Setters of a take-out robot want to see how far its carriage has moved along the frame, even with the power off.

- Travel to be read: 1,803 mm, which is 71 inches; they work in inches.
- Seat: the painted, flat steel side of the frame, with a free band 2,580 mm long and 100 mm high.
- Read from the gangway, standing, in ordinary hall light.
- The marks must outlast ten years of dust, oil film and wiping.
- The frame's side is thin and closed behind, so no screws.
- No load. An accuracy of half a millimetre is ample.
- 12 a year, so no special tooling.

The marks must survive wiping, so they are cut in and not printed. A strip of 5052-H32 aluminium, 2,230 x 28 x 1.5 mm, is engraved and cut out by the same laser. It has no holes, because it is glued to the frame.

There is a line every 25.4 mm, 87 in all. They span 86 inches, so the 71 inches of travel fit with some to spare at the ends. Each line is 0.6 mm wide and 0.3 deep, which leaves 1.2 mm of metal beneath.

Every sixth line is long, 19.6 mm against 11.2, so a setter can count half feet from the gangway. There are no figures: the scale shows distance moved, and the zero is whatever line the setter starts from.

The scale needs a pointer on the carriage, which as drawn has none, and the edge of the carriage's plate can't serve for one. It passes 87 mm above the strip and 58 mm in front of it, so a setter 1.5 m away who steps 100 mm aside reads about 4 mm differently, and each end of the plate runs off the lines at one end of the travel. So the carriage's designer is asked for a pointer of 2 mm steel sheet, 20 mm wide and ending in a point, welded under the plate at the middle of its length. It reaches 95 mm below the plate's underside, which brings its tip 6 mm down over the lines. The frame's side is welded and not quite straight, so the pointer is bent by hand until it clears the strip by 2 mm where they pass closest. Even where the gap grows to 5 mm, the same step aside shifts the reading by only 0.3 mm.

The part in build123d (millimetres):

```python
"""S scale."""

from build123d import *

S_SCALE = (2230, 28)
SCALE_T = 1.5
TICK = 25.4
TICK_W = 0.6
TICK_DEPTH = 0.3
CUT = Mode.SUBTRACT


def row(length, pitch, middles=(0,)):
    count = int((length - 30) // pitch) + 1
    return [middle + (k - (count - 1) / 2) * pitch for middle in middles for k in range(count)]


def slab(w, h, r, z0, z1, x=0, y=0, mode=Mode.ADD):
    with BuildSketch(Plane.XY.offset(z0)) as outline:
        with Locations((x, y)):
            RectangleRounded(w, h, r) if r else Rectangle(w, h)
    extrude(outline.sketch, z1 - z0, mode=mode)


def rule(length, width):
    """An inch scale, every sixth tick long."""
    with BuildPart() as p:
        slab(length, width, 0, 0, SCALE_T)
        with BuildSketch(Plane.XY.offset(SCALE_T)):
            for k, x in enumerate(row(length, TICK)):
                with Locations((x, width / 2 - 2)):
                    Rectangle(TICK_W, width * (0.4 if k % 6 else 0.7), align=(Align.CENTER, Align.MAX))
        extrude(amount=-TICK_DEPTH, mode=CUT)
    return p.part


result = rule(*S_SCALE)
```
